- Joins a small motor to a pump's crankcase and stands both on rubber.
- Datum: the motor's axis along x; the crankcase's back face at x = 0, motor toward −x; z up.
- Crankcase face: y −13 to 15, z ±15. M2 threads at (y, z) = (−9.5, 12.2), (12.2, 12.2) and (12.2, −7). A 9 mm bore centres the motor, and 5.5 mm holes at y = ±8.5 take the heads of the motor's screws. Beyond y = −13 crankcase and pump head reach back to x = −8.5, also over z ±15.
- Motor: 24 mm in diameter, 86 g, 50 mNm at most. Pilot 9 mm in diameter and 3 mm long; M2.5 threads at y = ±8.5, screwed from the crankcase side.
- Deck at z = −16. Two rubber grommets stand on it at x = −14.5, y = ±17.5. They fit 6 mm holes in a 1.5 mm panel, with 1.5 mm flanges. A third, at x = 24.7, y = 2, carries the crankcase's front through its lid.
- Runs at 5,000 rpm, up to about 75 °C.
- 1,000 a year.

The grommets ask for a 1.5 mm panel, and an upright plate of the same thickness suits the motor. So one piece of sheet, bent once, does both jobs.

The upright lies between motor and crankcase. Its centre hole is 9.3 mm, deliberately loose: the motor's 3 mm pilot reaches through the sheet into the crankcase's bore, which does the centring. The bracket therefore needs no close tolerance.

The foot runs back under the motor, 1 mm clear of it, and widens into a cross strip with a 6 mm hole at each end. The holes stand 35 mm apart, wider than the motor, so the mount screws can be reached from above. The strip begins 6.5 mm beyond the bend, so bending does not distort the holes.

5052-H32 takes the 1.5 mm inside radius without cracking. Laser cutting makes all holes in the flat and needs no tool at this volume.

The part in build123d (millimetres):

```python
"""Motor bracket. The origin lies on the motor's axis, 6.5 mm in front of the crankcase's back face: x is 6.5 less here than in the brief."""

from build123d import *

CLEARANCE = {2: 2.4, 2.5: 2.9, 3: 3.4, 4: 4.5}
CUP_H = 21
FITTING_HEX_H = 6
GASKET_T = 1.5
PLATE_Z = CUP_H + FITTING_HEX_H + GASKET_T
PLATE_T = 10.5
COVER_Z = PLATE_Z + PLATE_T
COVER_T = 6.5
DECK_Z = COVER_Z + COVER_T
PUMP_Z = 61.5
PUMP_W = 30
CASE_BACK = 6.5
CASE_NECK = 13
MOTOR_PILOT_D = 9
MOTOR_HOLES = 17
LID_SCREWS = [(-9.5, 12.2), (12.2, 12.2), (12.2, -7)]  # y, z of the screws into the crankcase
SHEET_T, BEND_R, FOOT_W, SHEET_R, SHEET_PLAY = 1.5, 1.5, 10, 2, 0.5
MOUNT_BACK_X = -21
MOUNT_SPAN = 35
ISOLATOR_HOLE = 6
ISOLATOR_FLANGE = 1.5
FOOT_Z = DECK_Z + ISOLATOR_FLANGE - PUMP_Z  # the bracket's underside, from the shaft
MOTOR_X = -CASE_BACK - SHEET_T
BEND_Z = FOOT_Z + SHEET_T + BEND_R  # where the upright begins
UPRIGHT_W = PUMP_W / 2 + CASE_NECK - SHEET_PLAY
UPRIGHT_Y = (PUMP_W - UPRIGHT_W) / 2


def bent_foot(x, way, width, middle):
    """The bend at the foot of an upright sheet whose inner face lies at x; the foot runs toward way (1 or -1) in x."""
    with BuildPart() as bend:
        with BuildSketch(Plane.XZ.offset(-middle)):
            with Locations((x + way * BEND_R, BEND_Z)):
                Circle(BEND_R + SHEET_T)
                Circle(BEND_R, mode=Mode.SUBTRACT)
                Rectangle(FOOT_W, FOOT_W, align=(Align.MAX if way > 0 else Align.MIN, Align.MAX), mode=Mode.INTERSECT)
        extrude(amount=width / 2, both=True)
    return bend.part


def motor_bracket_upright():
    with BuildSketch() as outline:
        with Locations((UPRIGHT_Y, BEND_Z)):
            Rectangle(UPRIGHT_W, PUMP_W / 2 - BEND_Z, align=(Align.CENTER, Align.MIN))
        fillet(outline.vertices().group_by(Axis.Y)[-1], SHEET_R)
        with Locations(*LID_SCREWS):
            Circle(CLEARANCE[2] / 2, mode=Mode.SUBTRACT)
        Circle(MOTOR_PILOT_D / 2 + 0.15, mode=Mode.SUBTRACT)
        with PolarLocations(MOTOR_HOLES / 2, 2):
            Circle(CLEARANCE[2.5] / 2, mode=Mode.SUBTRACT)
    return outline.sketch


def motor_bracket_foot():
    with BuildSketch() as outline:
        with Locations((MOUNT_BACK_X, 0)):
            SlotCenterToCenter(MOUNT_SPAN, FOOT_W, rotation=90)
            with Locations((0, UPRIGHT_Y)):
                Rectangle(MOTOR_X - BEND_R - MOUNT_BACK_X, UPRIGHT_W, align=(Align.MIN, Align.CENTER))
            with GridLocations(0, MOUNT_SPAN, 1, 2):
                Circle(ISOLATOR_HOLE / 2, mode=Mode.SUBTRACT)
        fillet([v for v in outline.vertices() if abs(v.X - MOUNT_BACK_X - FOOT_W / 2) < 0.01 and abs(v.Y - UPRIGHT_Y) < UPRIGHT_W / 2 + 0.01], SHEET_R / 2)
    return outline.sketch


with BuildPart() as bracket:
    extrude(Plane.YZ.offset(MOTOR_X) * motor_bracket_upright(), amount=SHEET_T)
    add(bent_foot(MOTOR_X, -1, UPRIGHT_W, UPRIGHT_Y))
    extrude(Pos(0, 0, FOOT_Z) * motor_bracket_foot(), amount=SHEET_T)

result = bracket.part
```
